A satellite steers partly by three magnetic rods, and each needs a holder on the inside of the skin; that is six holders a year. The rod is 62 mm long and weighs 28 g. Its winding is 9 mm across and 58 mm long, and its axis must run parallel to the skin, 9.5 mm off it, to clear the equipment behind. The skin is 2 mm thick and has two countersunk holes for M3 x 6 screws, 23.5 mm apart along the rod. The holder must not disturb the rod's magnetic field. It flies in vacuum, and launch brings 10 g.

At 10 g the rod pulls with under 3 N, so the holder can be small, but it can't be steel, which would draw off the field. I mill it from 6061 as a plain block, 31 x 12 x 15.5 mm, with one bore.

The bore is 9.1 mm, which leaves a thin film for bonding the winding. It runs through at 9.5 mm height, with 1.45 mm of metal at its sides and top. The block grips half the rod's length, and the ends stay free for the leads.

Below the bore there are 4.95 mm of metal. The screws reach 4 mm past the skin, so they get 4 mm of M3 thread and still end about 1 mm short of the winding. The two threads are drilled right through into the bore, which is simpler than a blind hole.

The part in CadQuery (millimetres):

```python
"""Torquer holder."""

import cadquery as cq

PLAY = 0.1
TORQUER_D = 9
TORQUER_LIFT = 9.5
HOLDER_L = 31
HOLDER_W = 12
HOLDER_SCREWS = 23.5
SIDES = (-1, 1)

torquer = (
    cq.Workplane("YZ", origin=(0, 0, TORQUER_LIFT))
    .circle((TORQUER_D + PLAY) / 2)
    .extrude(HOLDER_L / 2, both=True)
)

screws = (
    cq.Workplane("XY")
    .pushPoints([(k * HOLDER_SCREWS / 2, 0) for k in SIDES])
    .circle(3 / 2)
    .extrude(TORQUER_LIFT)
)

holder = (
    cq.Workplane("XY")
    .box(HOLDER_L, HOLDER_W, TORQUER_LIFT + HOLDER_W / 2, centered=(True, True, False))
    .cut(torquer)
    .cut(screws)
)

result = holder
```
